Test units of different mass go on one side of a tilting carriage, and users balance them with removable masses on the other. The masses go on a round steel plate 364 mm across and 12 mm thick, whose face is 216 mm from the tilt axis. It has six M10 threads on a 280 mm circle. Each place should take one to three masses, and one mass should change the balance by about 5 N m next to the plate; further out it may be somewhat more. They are fitted by hand in a clean laboratory, must not loosen as the carriage turns over at up to 350 deg/s, and may not project beyond the plate's edge. The yearly need is 160.

One step of 5 N m at about 0.25 m from the axis calls for roughly 2 kg. A steel disc 80 mm across and 50 mm thick weighs 1.94 kg and gives 1.94 × 9.81 × 0.241 = 4.6 N m in the first layer, about 5.5 in the second and 6.5 in the third. On the 280 mm circle its rim reaches a radius of 180 mm, inside the plate's 182.

It is turned from C45 bar and tapped M10 right through. Each disc can hold its own stud at one end and receive the next disc's stud at the other, so a stack needs no set of long rods.

A hole in the rim, 8 mm wide and 10 mm deep, takes a hook spanner. That tightens the disc properly, which hand grip on a smooth rim would not. Edges have 1 mm chamfers, and chrome plating stands up to frequent handling.

The part in build123d (millimetres):

```python
"""Counterweight."""

import math
from functools import cache
from build123d import *

LEAD = 1  # lead-in chamfers


def polar(r, angle):
    return (r * math.cos(math.radians(angle)), r * math.sin(math.radians(angle)))


TOMMY_D = 8
TOMMY_DEPTH = 10
WEIGHT_D = 80
WEIGHT_H = 50
WEIGHT_THREAD = 10
DOWN = (Align.CENTER, Align.CENTER, Align.MAX)


def on(plane, points):
    """Places on a work plane; on a level one, the points keep the piece's own x and y."""
    flip = -1 if plane.z_dir.Z < -0.99 else 1
    return [plane.location * Pos(x, flip * y) for x, y in points]


def holes(plane, points, d, depth):
    with Locations(*on(plane, points)):
        Cylinder(d / 2, depth, align=DOWN, mode=Mode.SUBTRACT)


def broken(section):
    """The points (r, z) of a turned section, from corners (diameter, z) or (diameter, z, chamfer)."""
    plain, points = [Vector(c[0] / 2, c[1]) for c in section], []
    for k, corner in enumerate(section):
        here, near = plain[k], (plain[k - 1], plain[(k + 1) % len(plain)])
        points += [here + (p - here).normalized() * corner[2] for p in near] if len(corner) > 2 else [here]
    return [(p.X, p.Y) for p in points]


def half_section(section):
    with BuildSketch(Plane.XZ) as sketch:
        with BuildLine():
            Polyline(*broken(section), close=True)
        make_face()
    return sketch.sketch


def side_of(d, z, angle=0):
    """The work plane that touches a round of that diameter at that height."""
    return Plane((*polar(d / 2, angle), z), (0, 0, 1), (*polar(1, angle), 0))


def weight_section(height):
    return [(WEIGHT_THREAD, 0), (WEIGHT_D, 0, LEAD), (WEIGHT_D, height, LEAD), (WEIGHT_THREAD, height)]


@cache
def make_counterweight():  # stacked to suit the payload, and tightened with a hook spanner
    with BuildPart() as part:
        revolve(half_section(weight_section(WEIGHT_H)))
        holes(side_of(WEIGHT_D, WEIGHT_H / 2), [(0, 0)], TOMMY_D, TOMMY_DEPTH)
    return part.part


result = make_counterweight()
```
